- Upper side member of a floor stand under a laboratory machine. 40 needed a year.
- Each end butts against a 45 x 45 mm corner block. The block faces are 1,050 mm apart, and each has an 11 mm hole on the member's axis for an M10 screw from inside the block.
- The machine's base frame, 45 mm wide, lies along the top. It must be held down at 125 and 705 mm from the front end. Its underside has a 10 mm slot that takes M8 nuts. Tools reach these points only from below.
- Below each end, a corner bracket braces the member to the leg, with an M8 slot nut 26 mm from the end.
- Load: 1,250 N, spread along the length.
- Indoors, with occasional oil splashes.

The corner brackets call for a slotted section, so I saw 45 x 45 mm profile in 6063-T6 to 1,050 mm and anodise it. Treated as simply supported, it sees 1,250 x 1,050 / 8 = 164 N m. With a section modulus of about 5,600 mm³ at the bolt holes, that is 29 MPa, far below yield.

The profile's 8.5 mm core is already the tapping size for M10, so both ends are simply tapped 25 mm deep.

The two hold-down holes are 9 mm and run right through. From below they are counterbored 14 mm wide and 16 mm deep. The heads then sit inside the rail, 29 mm of rail stays above each head, and a shorter M8 screw reaches the frame above. All four slots stay open.

The model, in CadQuery:

```python
"""Top side rail. It stands on its front end, at z = 0, and its underside looks to -x."""

import cadquery as cq

CLEARANCE = 9
COUNTERBORE = 14
DEPTH = 1140
P = 45
INNER_Y = DEPTH / 2 - P
STAND_BOLT_Y, STAND_BOLT_SINK = (-400, 180), 16  # screws from the stand into the base frame

# A slotted profile
slot = 10.2
lip = 4.5
room = 10.3  # half the width of the slot's chamber
knee = 12.2  # where the chamber starts to narrow, from the axis
floor = 9  # the chamber's floor, from the axis
core = 8.5
void = 12.4  # inner corner of the corner voids, from the axis
radius = 3
SKIN = 1.8  # outer wall of the voids

length = 2 * INNER_Y
half, under = P / 2, P / 2 - lip

rail = (
    cq.Workplane("XY")
    .rect(P, P)
    .extrude(length)
    .edges("|Z")
    .fillet(radius)
)

voids = (
    cq.Workplane("XY")
    .rarray(void + half - SKIN, void + half - SKIN, 2, 2)
    .rect(half - SKIN - void, half - SKIN - void)
    .extrude(length)
)
rail = rail.cut(voids).cut(cq.Workplane("XY").circle(core / 2).extrude(length))

mouth = half + 1
side = [
    (floor, room - knee + floor),
    (knee, room),
    (under, room),
    (under, slot / 2),
    (mouth, slot / 2),
]
chamber = (
    cq.Workplane("XY")
    .polyline([(a, -b) for a, b in side] + side[::-1])
    .close()
    .extrude(length)
)
for face in range(4):
    rail = rail.cut(chamber.rotate((0, 0, 0), (0, 0, 1), 90 * face))

# the threads in its core at z = 0 and at the far end
d = 10
rail = rail.cut(cq.Workplane("XY").circle(d / 2).extrude(2.5 * d))
rail = rail.cut(cq.Workplane("XY", origin=(0, 0, length)).circle(d / 2).extrude(-2.5 * d))

underside = cq.Plane(origin=(-P / 2, 0, 0), xDir=(0, 0, 1), normal=(-1, 0, 0))
result = (
    rail.copyWorkplane(cq.Workplane(underside))
    .pushPoints([(y + INNER_Y, 0) for y in STAND_BOLT_Y])
    .cboreHole(CLEARANCE, COUNTERBORE, STAND_BOLT_SINK)
)
```
